In the body of a mower sit four rubber sockets that snap onto ball-headed posts. This part keeps one socket in its pocket.

1. The pocket's tube is Ø19.6 outside and opens downward. Its mouth is the datum. The rubber ends flush with it, as a ring from Ø11 to Ø15.5.
2. Screw bosses with 2.3 mm holes stand 16.5 mm to each side, flush with the mouth.
3. The ball, Ø10, goes in from below, partly blind, as the body is lowered onto all four posts.
4. Its centre then lies 5 mm above the datum. The neck, Ø5.4 down to 8 mm below that centre and flared to Ø7.2 at 10.7 mm, leans up to 23° and must stay free.
5. Pull on the rubber: 30 N downward.
6. Damp and dirty surroundings; 160,000 a year.

The hole is a compromise: wide enough for the leaning neck, narrow enough to hold the rubber. I take Ø12.2 at the top, which leaves a ring 1.6 mm wide under the socket. Downward it opens at 20° to Ø13.8. At full lean the flared neck's edge is about 6.4 mm off the axis at the lower face, so about 0.5 mm stay free. The cone also steers the ball in when nobody can see it.

The outline is a disc as wide as the tube, with an ear to each screw. At 2.2 mm of thickness, the weakest section runs through the hole: 15 N × 12 mm / 5.3 mm³ = 34 MPa. PP-GF30 bears about twice that for a short time, and damp doesn't soften it.

It is injection moulded, parted at the face that lies on the socket. The cone, the outline's draft and the two 3.2 mm screw holes all draw one way, without slides.

The model, in FreeCAD:

```python
"""Socket plate.

z runs upward from the ground under the mower; the brief's datum, the mouth of the pocket, lies at z = 196, and the plate hangs below it.
"""

import math

import FreeCAD as App
import Part
from FreeCAD import Vector

DRAFT = 1
SIDES = (-1, 1)
SMALL = (2.9, 2.3, 3.2, 6)
SOCKET_Z = (196, 208)
SOCKET_R = 7.8
SOCKET_PLATE = (6.1, 2.2, 16.5)  # under each socket: radius of its hole, thickness, its screws from the axis


def slope(height, angle=DRAFT):
    return abs(height) * math.tan(math.radians(angle))


def oblong(width, length, radius, z):
    """A rectangular wire with round corners, centred on the z axis."""
    x, y = width / 2 - radius, length / 2 - radius
    edges = []
    points = []
    for cx, cy, angle in ((x, -y, -90), (x, y, 0), (-x, y, 90), (-x, -y, 180)):
        arc = [
            Vector(cx + radius * math.cos(math.radians(a)), cy + radius * math.sin(math.radians(a)), z)
            for a in (angle, angle + 45, angle + 90)
        ]
        points.append(arc)
    for arc, after in zip(points, points[1:] + points[:1]):
        edges.append(Part.Arc(*arc).toShape())
        edges.append(Part.LineSegment(arc[2], after[0]).toShape())
    return Part.Wire(edges)


def drafted(width, length, radius, start, end, draft=DRAFT):
    """A prism with the outline at the height start, which narrows toward the height end."""
    inset = slope(end - start, draft)
    narrow = oblong(width - 2 * inset, length - 2 * inset, radius - inset, end)
    return Part.makeLoft([narrow, oblong(width, length, radius, start)], True, True)


def peg(diameter, start, end, draft=DRAFT):
    """A round prism with this diameter at the height start, which narrows toward the lower height end."""
    radius = diameter / 2
    return Part.makeCone(radius - slope(end - start, draft), radius, start - end, Vector(0, 0, end))


def make_socket_plate():
    (hole, thick, reach), top = SOCKET_PLATE, SOCKET_Z[0]
    plate = peg(2 * SOCKET_R + 4, top, top - thick)
    plate = plate.fuse(drafted(2 * reach + 7, 7, 3, top, top - thick)).removeSplitter()
    plate = plate.cut(peg(2 * hole, top, top - thick, -20))
    for side in SIDES:
        plate = plate.cut(Part.makeCylinder(SMALL[2] / 2, thick, Vector(side * reach, 0, top - thick)))
    return plate


result = make_socket_plate()
Part.show(result)
```
